A safety scanner hangs upside down at the corner of a cart and needs protection from feet and pallets without losing any of its 270° view. 50 guards a year.

Datum: the scanner's top edge and middle, with its back against your part. The body is 102 wide, 100 high and 106 deep; a round hood hangs on to 152 mm below the top. The beam turns 116 mm below the top, about an axis 55 mm in front of the scanner's back. The back has M6 threads at ±36 mm, 15 and 70 mm down, and a cable plug 60 mm down. A frame rail lies behind, its underside 35 mm down; its two screws come through at the upper threads.

The floor is 265 mm below the top; stay 20 mm clear of it. A knock may put 500 N on the front edge, up or down.

The guard has to stop blows above and below the beam and leave the beam's own level open. One 4 mm sheet, laser cut and bent from the back plate, does that.

- Two cheeks, 48 mm deep, end 100 mm below the scanner's top, 16 mm above the beam. They leave 6 mm beside the body.
- A floor 118 mm deep passes 9 mm under the hood. Its front corners are cut off by 12 mm.
- At beam level only the back plate remains, 106 mm wide. Seen from the beam's axis it covers 44° to each side, inside the 45° that the scanner does not use.

500 N on the front edge gives 59 N m at the bend. On 106 × 4² / 6 = 283 mm³ that is 209 MPa. S235 would have little in hand, so the sheet is S355.

Four 6.6 mm holes match the scanner's threads, and a 20 mm hole passes the plug's cable.

The model, in build123d:

```python
"""Scanner guard. Back on z = 0, y up from the scanner's top. The cheeks end above the scan plane and leave all 270 degrees free."""

from build123d import *

Z = Vector(0, 0, 1)
SIDES = (-1, 1)
SCANNER = (102, 100, 106)
SCAN_Z, SCAN_DROP = 149, 116  # the scan plane above the floor, and under the hanging scanner's top
SCANNER_TOP = SCAN_Z + SCAN_DROP
SCANNER_HOLES, SCANNER_PLUG_Y = (72, (-15, -70)), -60  # from its top
GUARD, GUARD_T, GUARD_SIDE, GUARD_TOP = (122, 175, 118), 4, 48, 275
CLEAR = {3: 3.4, 4: 4.5, 5: 5.5, 6: 6.6, 8: 9, 10: 11}


def boss(d, spots, way, length, mode=Mode.ADD):
    """A cylinder from each spot along way."""
    with Locations(*[Plane(tuple(Vector(s)), z_dir=way) for s in spots]):
        Cylinder(d / 2, length, align=(Align.CENTER, Align.CENTER, Align.MIN), mode=mode)


def holes(d, spots, way, depth, sink=0, point=False):
    """Holes from each spot along way, with a countersink of that size, or ending in the drill's point."""
    boss(d, spots, way, depth, Mode.SUBTRACT)
    cones = [(0, sink / 2, d / 2, (sink - d) / 2)] * bool(sink) + [(depth, d / 2, 0, 0.3 * d)] * point
    for down, r0, r1, high in cones:
        with Locations(*[Plane(tuple(Vector(s) + way * down), z_dir=way) for s in spots]):
            Cone(r0, r1, high, align=(Align.CENTER, Align.CENTER, Align.MIN), mode=Mode.SUBTRACT)


def folded(plane, path, thick, width, radius=None):
    """Sheet bent at right angles, width wide about the plane. The metal lies to the left of the path; the inside radius is one thickness unless given."""
    radius = radius or thick
    points = [Vector(p) for p in path]
    left = [Z.cross((b - a).normalized()) for a, b in zip(points, points[1:])]
    other = [p + n * thick for p, n in zip(points, [left[0], *(a + b for a, b in zip(left, left[1:])), left[-1]])]
    with BuildSketch(plane) as section:
        Polygon(*[(p.X, p.Y) for p in points + other[::-1]], align=None)
        for k in range(1, len(points) - 1):
            outside, inside = (points[k], other[k]) if left[k - 1].cross(left[k]).Z > 0 else (other[k], points[k])
            for corner, r in ((outside, radius + thick), (inside, radius)):
                fillet(section.vertices().sort_by_distance(corner)[0], r)
    extrude(section.sketch, width / 2, both=True)


wide, high, reach = GUARD
top, bend = GUARD_TOP - SCANNER_TOP, 2 * GUARD_T
low = top - high
with BuildPart() as p:
    folded(Plane.XZ.offset((SCANNER[1] - top) / 2), [(-wide / 2, GUARD_SIDE), (-wide / 2, 0), (wide / 2, 0), (wide / 2, GUARD_SIDE)], GUARD_T, top + SCANNER[1])
    folded(Plane.YZ, [(low, reach), (low, 0), (top, 0)], GUARD_T, wide - 2 * bend)
    chamfer(p.edges().filter_by(Axis.Y).group_by(Axis.Z)[-1], 12)
    holes(CLEAR[6], [(s * SCANNER_HOLES[0] / 2, y) for s in SIDES for y in SCANNER_HOLES[1]], Z, GUARD_T)
    holes(20, [(0, SCANNER_PLUG_Y)], Z, GUARD_T)

result = p.part
```
